- Supports the rubber belt inside an underwater crawler's track; 96 are needed a year.
- Runs on a fixed stainless axle, 22 mm in diameter, between two side plates 140 mm apart.
- The belt's inner face passes 33 mm from the axle's centre.
- Guide lugs stand on the belt's inner face, midway between the plates. They are 22 mm wide across the belt and 16 mm high, and must pass freely.
- The next axle is 115 mm away.
- Worst load: 1,200 N, when half the crawler's weight on deck rests on one roller.
- Belt speed: 0.48 m/s.
- Surroundings: seawater, silt and sand. It is hosed down and never greased.

Silt will reach the bore whatever is done, so the roller needs a bearing that runs wet and without grease. Acetal on stainless steel does this without a separate bush or seal. At 1,200 N over a bore 22 mm wide and 139 mm long, the pressure is only 0.4 MPa. The bore slides at a third of the belt's speed, 0.16 m/s.

The distance from axle to belt fixes the diameter at 66 mm. The length of 139 mm leaves 0.5 mm at each plate. A groove 28 mm wide and 17 mm deep lets the lugs through, with 3 mm at each side and 1 mm under their tips. It leaves 4.9 mm of wall around the bore.

The bore is reamed to 22.225 mm, a 7/8 inch reamer. That gives 0.2 mm of play for swelling and fine silt. The roller is turned from bar.

The part in build123d (millimetres):

```python
"""Roller."""

import math
from build123d import *

EDGE = 0.5
PLATE_IN = 70
ROLLER_D = 66
ROLLER_GROOVE = (32, -14, 14)
ROLLER_BORE = 22.225
END_PLAY = 0.5
ROLLER, ROLLER_INSIDE = ([(d, END_PLAY - PLATE_IN, PLATE_IN - END_PLAY)] for d in (ROLLER_D, ROLLER_BORE))


def contour(steps, inside=False, edge=EDGE):
    """The line (radius, z) along steps (diameter, from, to), with every standing corner chamfered."""
    way, points = -1 if inside else 1, []
    for k, (d, start, end) in enumerate(steps):
        for z, other, along in ((start, k - 1, 1), (end, k + 1, -1)):
            drop = way * (d - steps[other][0]) / 2 if 0 <= other < len(steps) else 2 * edge
            c = min(edge, drop) if d else 0
            points += [(d / 2 - way * c, z), (d / 2, z + along * c)][::along] if c > 0 else [(d / 2, z)]
    return [p for k, p in enumerate(points) if not k or math.dist(p, points[k - 1]) > 1e-6]


def filled(outer, inner):
    """The bore's steps over the whole length, of diameter 0 where the piece is solid."""
    start, end = outer[0][1], outer[-1][2]
    if not inner:
        return [(0, start, end)]
    return [(0, start, inner[0][1])] * (inner[0][1] > start) + list(inner) + [(0, inner[-1][2], end)] * (inner[-1][2] < end)


def half_section(outer, inner=(), grooves=(), edge=EDGE):
    """The sketch that is revolved about Z for a round piece."""
    with BuildSketch(Plane.XZ) as sketch:
        Polygon(*contour(outer, edge=edge), *contour(filled(outer, inner), True, edge)[::-1], align=None)
        for d, start, end in grooves:
            with Locations((d / 2, start)):
                Rectangle(max(s[0] for s in outer), end - start, align=Align.MIN, mode=Mode.SUBTRACT)
    return sketch.sketch


with BuildPart() as part:
    revolve(half_section(ROLLER, ROLLER_INSIDE, [ROLLER_GROOVE]), Axis.Z)

result = part.part
```
